- Carries heat from a network chip to the metal cover above it.
- The chip is 7 x 7 mm and gives off 1.7 W. Its top is the datum.
- The cover's flat face, 7.4 mm square, stands 1.2 mm above the chip, and varies a little from casting to casting.
- The temperature drop across the joint should stay under 10 K.
- It travels on the cover during assembly, upside down, and is pressed onto the chip as the cover is screwed on. The chip's solder balls take that force, so the squeeze should be 10 to 25%.
- Service at 0 to 70 °C case temperature, with no upkeep; 200,000 a year.

A soft sheet takes up the castings' scatter, which a hard spacer can't. I use ceramic-filled silicone of 6 W/m·K with adhesive on its upper face, so it stays on the cover until the two meet.

The free thickness is 1.5 mm. In the 1.2 mm gap it is squeezed by 0.3 mm, or 20%, inside the range with room for scatter on both sides.

The outline matches the chip, 7 x 7 mm. Resistance is 0.0012 / (6 x 49e-6) = 4.1 K/W, so 1.7 W costs 7 K, before the contact faces add their share. The sheet is die cut, and the corners are rounded to 0.5 mm to suit the steel rule.

The part in FreeCAD (millimetres):

```python
"""Thermal pad."""

import FreeCAD as App
import Part
from FreeCAD import Vector

PHY_W = 7
PAD_T = 1.5

pad = Part.makeBox(PHY_W, PHY_W, PAD_T, Vector(-PHY_W / 2, -PHY_W / 2, 0))
vertical_edges = [
    e for e in pad.Edges
    if abs(e.Vertexes[0].Z - e.Vertexes[-1].Z) > PAD_T / 2
]
result = pad.makeFillet(0.5, vertical_edges)

Part.show(result)
```
